- Ties a transverse bulkhead to the cross member behind it, in a welded vehicle frame.
- Datum: the bulkhead's rear face (x = 0) and the rail heads (z = 0).
- Bulkhead: plate, from z = 70 to 410.
- Cross member: box section from x = 19 to 120.6 and z = 213.8 to 417, with corners of 9.5 radius.
- Two of these ties stand 57 mm either side of the car's centre line.
- Load: a floor lock stops the car with 150 kN. Allow half of it to arrive here through a beam in front of the bulkhead, centred at z = 290. That is 38 kN on each tie, lengthwise, either way.
- The bulkhead's lower part must be braced too.
- 24 a year.

Most of the push arrives level with the cross member's side, where only a 19 mm gap has to be bridged. A flat plate on edge does that: from z = 213.8 to 410 it fills the gap and is welded to both parts. At 12.7 thick, 38 kN over 196 mm of height is 15 MPa.

With a plain front edge, the second of those welds can't be made. The plate is welded to the cross member first; once the bulkhead stands before it, a torch has only the 19 mm gap to work in, and reaches little more than the ends of the 196 mm seam. So the plate has two tabs on its front edge, 8 long, from z = 225 to 265 and from z = 345 to 385. The bulkhead's designer is asked for a slot round each, 14 wide and 42 high. The bulkhead is set down clear of the tabs and pushed back onto them. In its 12.7 mm they end 4.7 short of the front; they are welded in from there and ground flush, as a bearing is bolted on. The push is centred at z = 290, so the lower tab takes five eighths of the 38 kN, which is 24 kN. Its two seams of 40 mm, 4.7 deep, carry that at 63 MPa.

Below the cross member the bulkhead would otherwise stand free. So the plate carries on down to z = 80 and reaches back under the box as a sloping gusset. It stops at x = 111.1, where the flat underside ends and the corner radius begins, so the weld has a flat seat to its end. The gusset keeps a 20 mm high edge there instead of running out to a point, which would burn away in welding.

It is laser-cut from S355 plate, with no bends and no machining.

The part in CadQuery (millimetres):

```python
"""Knee. It ties the bulkhead to the side and the underside of the cross member.
x runs along the car from its middle, so that the bulkhead's rear face lies at x = 760.2. The sketch's y is the height above the rail heads."""

import cadquery as cq

PITCH = 285  # of the rollers on the car's deck; half of it goes into the bulkhead's place
PLATE_T = 12.7
WHEEL_D = 250
AXLE_Z = WHEEL_D / 2
BLOCK_H = 69.8
PAD_T = 17.462
SHIM_T = 1.52
BEAM_W = 101.6
BEAM_R = 9.5
BEAM_BOTTOM = AXLE_Z + BLOCK_H + SHIM_T + PAD_T
CROSS_Y = 830
KEEL_TOP = 410
BANK_Y = PITCH / 2
BULKHEAD_Y = 605
BULKHEAD_BOTTOM = 70
FAR_BULKHEAD = BANK_Y + BULKHEAD_Y + PLATE_T
KNEE_TAB_L = 8  # the tabs stand in slots in the bulkhead, and are welded in from its front
KNEE_TAB_H = 40
KNEE_TAB_Z = (245, 365)

front, back = CROSS_Y - BEAM_W / 2, CROSS_Y + BEAM_W / 2 - BEAM_R
knee = (
    cq.Workplane("XY")
    .polyline([
        (FAR_BULKHEAD, BULKHEAD_BOTTOM + 10),
        (front, BULKHEAD_BOTTOM + 10),
        (back, BEAM_BOTTOM - 20),
        (back, BEAM_BOTTOM),
        (front, BEAM_BOTTOM),
        (front, KEEL_TOP),
        (FAR_BULKHEAD, KEEL_TOP),
    ])
    .close()
    .extrude(PLATE_T / 2, both=True)
)
tabs = (
    cq.Workplane("XY")
    .pushPoints([(FAR_BULKHEAD, z) for z in KNEE_TAB_Z])
    .rect(2 * KNEE_TAB_L, KNEE_TAB_H)  # half of it lies in the plate
    .extrude(PLATE_T / 2, both=True)
)

result = knee.union(tabs)
```
